A servo motor's rear housing closes the frame, holds the rear bearing and carries the encoder. Datum: its joint face with the frame, rearward positive; angles run from x to y.

- Frame: bore 51 H7, sealed by an O-ring of 1.2 cord; M3 bolts at (26, 16) and each quarter turn on; 3 mm dowel at (26, -16), standing out 2.5.
- Bearing 26 × 8, from -4.5 to 3.5, free to slide, with a wave washer of 1.0 working height behind it. Loads: 100 N across, 62 N along.
- Turning hub: 11.6 across, with an 18 mm flange from 7.5 on.
- Encoder base: bore 27, seated at 5.8; M2 screws on radius 16.2 at 17°, 127° and 252°; 1.5 mm peg on radius 17 at 327°.
- Encoder cover: bore 43.1, seated at 5, on an O-ring of 46 bore; M2 screws on radius 27 at 15°, 150° and 255°.
- Earth terminal on the front side, bearing at -0.5, M3 screw from the rear at (-18.7, 0). Its nut lies in a tower of resin, 8.4 wide and between radii 15.9 and 22.6, that rises to -0.7.
- Resin in the motor: up to -4.4, and inside a circle of 31.8 mm only to -5.1.
- 60 mm square, with each corner open for the head of an M5 mounting bolt at (±24.7, ±24.7); IP67, 50,000 a year.

Two things must run true here, the bearing and the encoder base, so both seats are turned on one casting. It is A380, die-cast for the volume, with 1.5° of draft outside.

A spigot of 50.98 mm, 4.2 long, centres it in the frame and carries an O-ring groove 0.95 deep, which squeezes the 1.2 mm cord by a fifth. The bearing sits in a boss of 31 mm that reaches forward into the motor. Its bore is 9 mm deep: 8 for the bearing and 1 for the wave washer. A pocket round the boss saves metal, and small bosses in it keep the encoder's M2 threads blind.

At the rear, a 43 mm register centres the cover and a 26.98 mm pilot the encoder base. The hub passes a 13 mm hole, and a shallow recess keeps its flange 1.2 mm clear. The cover's M2 holes go right through, which is harmless as they lie outside both O-rings. The earth screw is sunk 3.4 mm, so that its head fits under the encoder.

The part in build123d (millimetres):

```python
"""Rear bracket."""

import math
from build123d import *

SIDE = 60
FRAME_REAR = 57
BRACKET_REAR = 62
REAR_BEARING_AT = 52.5
RELIEF, RELIEF_R, RIDGE_R = 9.7, 4.5, 3
DRAFT = 1.5
CORE_DRAFT = 2
STOCK, CAST_R = 0.5, 0.6  # stock: a side, on faces that are machined
LEAD_IN = 0.4
TIE_AT = (26, 16)  # and each quarter turn from there
TIE_HOLE = 3.4
DOWEL_AT = (26, -16)
DOWEL_IN = 3.5
DOWEL_HOLE = 3.3
ORING_CORD, GROOVE_W, GROOVE_DEPTH = 1.2, 1.5, 0.95
REAR_SPIGOT_L = 4.2
SPIGOT_WALL = 2.3
SPIGOT_PLAY = 0.02
SPIGOT_LAND, SPIGOT_CHAMFER = 0.5, 0.3  # the land is as long as the frame's lead-in; past the groove, 1.9 bears in the bore
SEMS = {2: (0.4, 3.5, 1.3, 4.3, 0.5, 0.3), 3: (0.5, 5.5, 2, 6, 0.7, 0.5)}
M3_HOLE = 3.4
REAR_SEAT = 51
BRACKET_T, BRACKET_SIDE, BRACKET_R = BRACKET_REAR - FRAME_REAR, 59, 2.2
BRACKET_LAND, BRACKET_LAND_AT = 5.6, -13.7  # low on one side the rim stays square
REAR_BEARING = (10, 26, 8)  # 6000
WAVE_GAP = 1
REAR_BOSS_D, BRACKET_RECESS, HUB_WAY = 31, 0.5, 13
REGISTER_D, REGISTER_H, BASE_PILOT_H, HUB_RECESS_D, HUB_RECESS = 43, 0.8, 1.4, 20.4, 0.9  # the hub's flange runs 1.2 clear of the recess
CAP_RING_BORE = 46
EARTH_AT, EARTH_BOSS_D, EARTH_BOSS_END, EARTH_SINK_D, EARTH_SINK = (-18.7, 0), 6.4, -0.5, 6.4, 3.4  # the earth screw goes in from the rear
POST_BOSS_D, POST_BOSS_END, POST_THREAD = 5, -1.5, 5
ENCODER_TURN = -18  # its lead leaves this far from the top
BASE_BORE = 27  # of the encoder base
BASE_PILOT_D = BASE_BORE - SPIGOT_PLAY
POST_R = 16.2
POST_ANGLES = (35, 145, 270)
LOCATOR_R = 17
LOCATOR_ANGLES = (345, 192)
BASE_PEG_L, BASE_PEG_HOLE = 1.5, 1.8  # a peg under the encoder base clocks it on the bracket
EAR_R = 27
EAR_ANGLES = (33, 168, 273)


def polar(r, angle):
    return r * math.cos(math.radians(angle)), r * math.sin(math.radians(angle))


def turned(point, angle):
    return polar(math.hypot(*point), math.degrees(math.atan2(point[1], point[0])) + angle)


def tan(angle):
    return math.tan(math.radians(angle))


TIES = [turned(TIE_AT, 90 * k) for k in range(4)]
LOCATORS = [polar(LOCATOR_R, a) for a in LOCATOR_ANGLES]
BASE_PEG = turned(LOCATORS[0], ENCODER_TURN)
POSTS = [polar(POST_R, a) for a in POST_ANGLES]
EARS = [polar(EAR_R, a) for a in EAR_ANGLES]
BRACKET_POSTS = [turned(p, ENCODER_TURN) for p in POSTS]
BRACKET_EARS = [turned(p, ENCODER_TURN) for p in EARS]
REAR_SPIGOT = (REAR_SEAT - SPIGOT_PLAY) / 2
BRACKET_SPIGOT = [(REAR_SPIGOT - SPIGOT_CHAMFER, -REAR_SPIGOT_L), (REAR_SPIGOT, SPIGOT_CHAMFER - REAR_SPIGOT_L), (REAR_SPIGOT, 0)]
BOSS_END = REAR_BEARING_AT - FRAME_REAR
BORE_FLOOR = BOSS_END + REAR_BEARING[2] + WAVE_GAP
BRACKET_END = BRACKET_T + REGISTER_H + BASE_PILOT_H
BRACKET_BORE = [(REAR_BEARING[1] / 2 + LEAD_IN, BOSS_END), (REAR_BEARING[1] / 2, BOSS_END + LEAD_IN), (REAR_BEARING[1] / 2, BORE_FLOOR), (HUB_WAY / 2, BORE_FLOOR), (HUB_WAY / 2, BRACKET_END)]
BRACKET_HOLLOW = [(HUB_RECESS_D / 2 + 0.2, BRACKET_END), (HUB_RECESS_D / 2, BRACKET_END - 0.2), (HUB_RECESS_D / 2, BRACKET_END - HUB_RECESS)]
BRACKET_BACK = [(BASE_PILOT_D / 2 - 0.3, BRACKET_END), (BASE_PILOT_D / 2, BRACKET_END - 0.3), (BASE_PILOT_D / 2, BRACKET_T + REGISTER_H), (REGISTER_D / 2 - 0.3, BRACKET_T + REGISTER_H),
                (REGISTER_D / 2, BRACKET_T + REGISTER_H - 0.3), (REGISTER_D / 2, BRACKET_T)]
CAP_RING_R = (CAP_RING_BORE + ORING_CORD) / 2


def half_section(points):
    """A sketch to revolve about Z, from points (radius, z) or (radius, z, fillet)."""
    with BuildSketch(Plane.XZ) as sketch:
        Polygon(*[p[:2] for p in points], align=None)
        for r, z, radius in (p for p in points if len(p) == 3):
            fillet(sketch.vertices().sort_by_distance((r, z, 0))[0], radius)
    return sketch.sketch


def ring_section(inner, outer, z0, z1):
    return half_section([(inner, z0), (outer, z0), (outer, z1), (inner, z1)])


def bore_section(contour, past=2):
    """All that lies inside a bored contour, running on past both ends."""
    (r0, z0), (r1, z1) = contour[0], contour[-1]
    return half_section([(0, z0 - past), (r0, z0 - past), *contour, (r1, z1 + past), (0, z1 + past)])


def face_section(contour, past):
    """All that is turned off one end of a casting, from the axis out to beyond its corners."""
    (_, z0), (_, z1) = contour[0], contour[-1]
    return half_section([(0, z0 + past), (0, z0), *contour, (SIDE, z1), (SIDE, z0 + past)])


def tapped(d, depth):
    """The section of a blind tapped hole below z = 0: countersink, thread, a pitch and a half more of core, drill point."""
    pitch = SEMS[d][0]
    core, end = (d - pitch) / 2, depth + 1.5 * pitch + 0.1
    return [(0, 0), (d / 2 + 0.15, 0), (d / 2, -0.15), (d / 2, -depth), (core, -depth), (core, -end), (0, -end - core * tan(20))]


def blind(d, depth, chamfer=0.3):
    return [(0, 0), (d / 2 + chamfer, 0), (d / 2, -chamfer), (d / 2, -depth), (0, -depth - d / 2 * tan(20))]


def revolved(points):
    with BuildPart() as tool:
        revolve(half_section(points), Axis.Z)
    return tool.part


def looking_front(z):
    """A plane at z from which holes run to the rear."""
    return Plane((0, 0, z), (1, 0, 0), (0, 0, -1))


def flipped(points):
    return [(x, -y) for x, y in points]


def body_outline(side):
    """The square with a relief for a bolt head at each corner."""
    inset = (SIDE - side) / 2
    with BuildSketch() as sketch:
        Rectangle(side, side)
        with GridLocations(SIDE, SIDE, 2, 2):
            RectangleRounded(2 * (RELIEF + inset), 2 * (RELIEF + inset), RELIEF_R + inset, mode=Mode.SUBTRACT)
        fillet([v for v in sketch.vertices() if max(abs(v.X), abs(v.Y)) > side / 2 - 0.01], RIDGE_R - inset)
    return sketch.sketch


def drafted(sketch, z0, z1, angle, neutral=0):
    """A prism that has the sketch's size at z = neutral and narrows toward +z."""
    with BuildPart() as prism:
        extrude(Pos(0, 0, z0) * sketch, z1 - z0, dir=(0, 0, 1))
        draft(prism.faces().sort_by(Axis.Z)[1:-1], Plane.XY.offset(neutral), angle)
    return prism.part


def cast_rear_bracket():
    rear, top, end = BRACKET_T + STOCK, BRACKET_T + REGISTER_H + STOCK, BRACKET_END + STOCK
    mouth, tip = REAR_SPIGOT - SPIGOT_WALL, -REAR_SPIGOT_L - STOCK
    with BuildPart() as casting:
        add(drafted(body_outline(BRACKET_SIDE), -STOCK, rear, DRAFT))
        fillet(casting.faces().sort_by(Axis.Z)[-1].edges(), BRACKET_R)
        with BuildSketch(mode=Mode.PRIVATE) as land:
            with Locations((-BRACKET_SIDE / 2 - 0.1, BRACKET_LAND_AT)):
                RectangleRounded(2 * BRACKET_R, BRACKET_LAND, CAST_R, align=(Align.MIN, Align.CENTER))
        add(drafted(land.sketch, -STOCK, rear, DRAFT))
        register, pilot = REGISTER_D / 2 + STOCK, BASE_PILOT_D / 2 + STOCK
        revolve(half_section([(0, BRACKET_T), (register + 2, BRACKET_T), (register + 2, rear), (register + 0.1, rear, CAST_R), (register, top), (pilot + 0.1, top, CAST_R), (pilot, end), (0, end)]), Axis.Z)
        revolve(half_section([(0, 0), (0, tip), (REAR_SPIGOT + STOCK, tip), (REAR_SPIGOT + STOCK + 0.2, -STOCK, CAST_R), (REAR_SPIGOT + 2, -STOCK), (REAR_SPIGOT + 2, 0)]), Axis.Z)
        with BuildPart(mode=Mode.SUBTRACT) as pocket:  # round the bearing boss
            lean = (BRACKET_RECESS - tip) * tan(CORE_DRAFT)
            revolve(half_section([(REAR_BOSS_D / 2, tip), (mouth, tip), (mouth - lean, BRACKET_RECESS), (REAR_BOSS_D / 2 + lean, BRACKET_RECESS)]), Axis.Z)
            fillet(pocket.faces().sort_by(Axis.Z)[-1].edges(), 0.8)
            with BuildSketch(Plane.XY.offset(BRACKET_RECESS)):
                with Locations(*BRACKET_POSTS):
                    Circle(POST_BOSS_D / 2)
            extrude(amount=POST_BOSS_END - BRACKET_RECESS, taper=CORE_DRAFT, mode=Mode.SUBTRACT)
            with BuildSketch(Plane.XY.offset(BRACKET_RECESS)):
                with Locations((EARTH_AT[0] + 1, EARTH_AT[1])):
                    SlotCenterToCenter(2, EARTH_BOSS_D)
            extrude(amount=EARTH_BOSS_END - BRACKET_RECESS, taper=CORE_DRAFT, mode=Mode.SUBTRACT)
        revolve(half_section([(0, BOSS_END - STOCK), (REAR_BOSS_D / 2 - 0.05, BOSS_END - STOCK), (REAR_BOSS_D / 2, tip), (0, tip)]), Axis.Z)
        seat, way = REAR_BEARING[1] / 2 - STOCK, HUB_WAY / 2 - STOCK
        revolve(bore_section([(seat + 0.1, BOSS_END - STOCK), (seat - 0.2, BORE_FLOOR - STOCK, CAST_R), (way, BORE_FLOOR - STOCK), (way - 0.2, end)]), Axis.Z, mode=Mode.SUBTRACT)
    return casting.part


with BuildPart() as bracket:
    add(cast_rear_bracket())
    revolve(face_section([(REAR_BOSS_D / 2 + 1, BOSS_END), (REAR_BOSS_D / 2 + 1, -REAR_SPIGOT_L), *BRACKET_SPIGOT], -2), Axis.Z, mode=Mode.SUBTRACT)
    revolve(ring_section(REAR_SPIGOT - GROOVE_DEPTH, SIDE, -SPIGOT_LAND - GROOVE_W, -SPIGOT_LAND), Axis.Z, mode=Mode.SUBTRACT)
    revolve(bore_section(BRACKET_BORE), Axis.Z, mode=Mode.SUBTRACT)
    revolve(face_section(BRACKET_BACK, 2), Axis.Z, mode=Mode.SUBTRACT)
    revolve(half_section([(0, BRACKET_END), *BRACKET_HOLLOW, (0, BRACKET_END - HUB_RECESS)]), Axis.Z, mode=Mode.SUBTRACT)
    revolve(ring_section(CAP_RING_R - GROOVE_W / 2, CAP_RING_R + GROOVE_W / 2, BRACKET_T - GROOVE_DEPTH, BRACKET_T + 1), Axis.Z, mode=Mode.SUBTRACT)
    with Locations(*TIES):
        Hole(TIE_HOLE / 2)
    with Locations(*BRACKET_EARS):
        Hole(1)  # M2
    with Locations((*EARTH_AT, BRACKET_T + REGISTER_H)):
        CounterBoreHole(M3_HOLE / 2, EARTH_SINK_D / 2, EARTH_SINK, BRACKET_T + REGISTER_H - EARTH_BOSS_END)
    with Locations((*BASE_PEG, BRACKET_T + REGISTER_H)):
        add(revolved(blind(BASE_PEG_HOLE, BASE_PEG_L + 0.5, 0.2)), mode=Mode.SUBTRACT)
    with Locations(*[(x, y, BRACKET_T + REGISTER_H) for x, y in BRACKET_POSTS]):
        add(revolved(tapped(2, POST_THREAD)), mode=Mode.SUBTRACT)
    with Locations(looking_front(0)), Locations(*flipped([DOWEL_AT])):
        add(revolved(blind(DOWEL_HOLE, DOWEL_IN - 0.4)), mode=Mode.SUBTRACT)

result = bracket.part
```
